The shaft carries a patient's lever on a dynamometer and passes its torque to a sensing tube around it. Positions are along the axis from the head's middle.

- Torque 610 Nm either way. The lever also brings a side force of 2.5 kN, 300 mm from the middle.
- Two needle bearings with inner rings of 35 mm bore, 21 wide, centred at -72.5 and +46.
- The tube has an internal involute spline of module 1, 41 teeth and 25° flanks, from -16 to +14. Toward the near bearing its bore is 44 mm. Tube and shaft must not shift along each other.
- Lever hubs of 35 mm bore fit on either end, from 98 to 143, and a dial hub from 83 to 98. Lever hubs have opposite keyways for 10 and 12 mm keys, 8 high.
- An M10 thumb screw holds the lever on.
- Hands touch the ends. 300 a year.

Strength decides the material. With 2.5 kN at 300 mm, the inner end of the key seats carries about 550 Nm of bending besides 610 Nm of torque. On the keyed 35 mm section that is roughly 200 MPa combined. I turn the shaft from 42CrMo4 as sold at about 30 HRC, so no heat treatment can warp it afterwards.

It is 284 mm long. The ends are 34.97 mm, so that hubs slide on, and the bearing seats 35.012, so that the rings sit tight; both are ground. Between them the shaft grows to 38 mm, which gives the rings a shoulder, and to 43 over the splined length.

A groove at each end of the spline takes a snap ring, and the two locate the shaft in the tube. Each end has two key seats, 56 long and 5 deep, one 10 and one 12 wide, and an M10 thread 20 deep. Nickel protects the handled ends.

The part in CadQuery (millimetres):

```python
"""Output shaft. Lies in the gearbox's hollow shaft on two needle bearings; a circlip at each end of the spline locates it in the torque tube. Two like ends, each with two keys and a centre thread for the lever."""

import math
import cadquery as cq

SIDES = (-1, 1)
LEAD_IN = 0.5
PITCH = {3: 0.5, 4: 0.7, 5: 0.8, 6: 1, 8: 1.25, 10: 1.5, 12: 1.75, 16: 2}
HUB_Y = 83
HOLLOW_END = 56
SHAFT_D = 35
SHAFT_END = 142
KEY_WIDTHS = (10, 12)
KEY_SEAT = 5
END_KEY_L = 56
END_KEYS = (-112, 112)
MAIN_INNER_W = 21
MAIN_OUTER_W = 20
MAIN_SEAT = SHAFT_D + 0.012
MAIN_BEARINGS = (MAIN_INNER_W / 2 - HUB_Y, HOLLOW_END - MAIN_OUTER_W / 2)
MID_D, SPLINE_TEETH, SPLINE_ANGLE, SPLINE_PLAY, SPLINE_SPAN = 38, 41, 25, 0.06, (-16, 14)
SHAFT_GROOVE = (36.5, 1.6)


def polar(r, angle):
    return r * math.cos(math.radians(angle)), r * math.sin(math.radians(angle))


def about(size, middle=0):
    return middle - size / 2, middle + size / 2


def involute(plane, teeth, play, pressure_angle=20, addendum=1):
    """The section of a gear or spline of module 1, with a tooth on +X."""
    pitch, angle = teeth / 2, math.radians(pressure_angle)
    base, root, tip = pitch * math.cos(angle), pitch - 1.25, pitch + addendum
    radii = [root + (tip - root) * f for f in (0, 0.15, 0.4, 0.7, 1)]
    roll = [math.acos(base / r) for r in radii]
    half = [math.degrees(math.pi / 2 / teeth - play / 2 / pitch + math.tan(angle) - angle - math.tan(a) + a) for a in roll]
    step = 360 / teeth
    section = plane.moveTo(*polar(root, -half[0]))
    for k in range(teeth):
        mid = k * step
        rising = [polar(r, mid - h) for r, h in zip(radii, half)]
        falling = [polar(r, mid + h) for r, h in zip(radii, half)][::-1]
        section = (
            section.spline(rising[1:], includeCurrent=True)
            .threePointArc(polar(tip, mid), falling[0])
            .spline(falling[1:], includeCurrent=True)
            .threePointArc(polar(root, mid + step / 2), polar(root, mid + step - half[0]))
        )
    return section.close()


MAIN_SEATS = [about(MAIN_INNER_W, y) for y in MAIN_BEARINGS]


def shaft_blank():
    near, far = MAIN_SEATS
    low, high = SPLINE_SPAN
    end_r, seat_r, mid_r, spline_r = (SHAFT_D - 0.03) / 2, MAIN_SEAT / 2, MID_D / 2, SPLINE_TEETH / 2 + 1
    groove_r, groove_w = SHAFT_GROOVE[0] / 2, SHAFT_GROOVE[1]
    points = [
        (0, -SHAFT_END),
        (end_r - LEAD_IN, -SHAFT_END),
        (end_r, -SHAFT_END + LEAD_IN),
        (end_r, near[0]),
        (seat_r, near[0]),
        (seat_r, near[1]),
        (mid_r - LEAD_IN, near[1]),
        (mid_r, near[1] + LEAD_IN),
        (mid_r, low - groove_w),
        (groove_r, low - groove_w),
        (groove_r, low),
        (spline_r - LEAD_IN, low),
        (spline_r, low + LEAD_IN),
        (spline_r, high - LEAD_IN),
        (spline_r - LEAD_IN, high),
        (groove_r, high),
        (groove_r, high + groove_w),
        (mid_r, high + groove_w),
        (mid_r, far[0] - LEAD_IN),
        (mid_r - LEAD_IN, far[0]),
        (seat_r, far[0]),
        (seat_r, far[1]),
        (end_r, far[1]),
        (end_r, SHAFT_END - LEAD_IN),
        (end_r - LEAD_IN, SHAFT_END),
        (0, SHAFT_END),
    ]
    return cq.Workplane("XZ").polyline(points).close().revolve(360, (0, 0), (0, 1))


def tapped(end, size, depth):
    """A blind thread down from end, with the tap drill two pitches deeper."""
    drill = round(size - PITCH[size] + 0.01, 1)
    bottom = end - depth - 2 * PITCH[size]
    return (
        cq.Workplane("XZ")
        .polyline([
            (0, end),
            (size / 2, end),
            (size / 2, end - depth),
            (drill / 2, end - depth),
            (drill / 2, bottom),
            (0, bottom - 0.3 * drill),
        ])
        .close()
        .revolve(360, (0, 0), (0, 1))
    )


gaps = involute(
    cq.Workplane("XY", origin=(0, 0, SPLINE_SPAN[0])).circle(SPLINE_TEETH),
    SPLINE_TEETH, SPLINE_PLAY, SPLINE_ANGLE, 1.15,
).extrude(SPLINE_SPAN[1] - SPLINE_SPAN[0])
shaft = shaft_blank().cut(gaps)

# The key seats at both ends of the output shaft, on each side of it
for s, width in zip(SIDES, KEY_WIDTHS):
    seats = (
        cq.Workplane("YZ", origin=(s * SHAFT_D / 2, 0, 0))
        .pushPoints([(0, y) for y in END_KEYS])
        .slot2D(END_KEY_L, width, 90)
        .extrude(-s * KEY_SEAT)
    )
    shaft = shaft.cut(seats)

thread = tapped(SHAFT_END, 10, 20)
result = shaft.cut(thread).cut(thread.mirror("XY"))
```
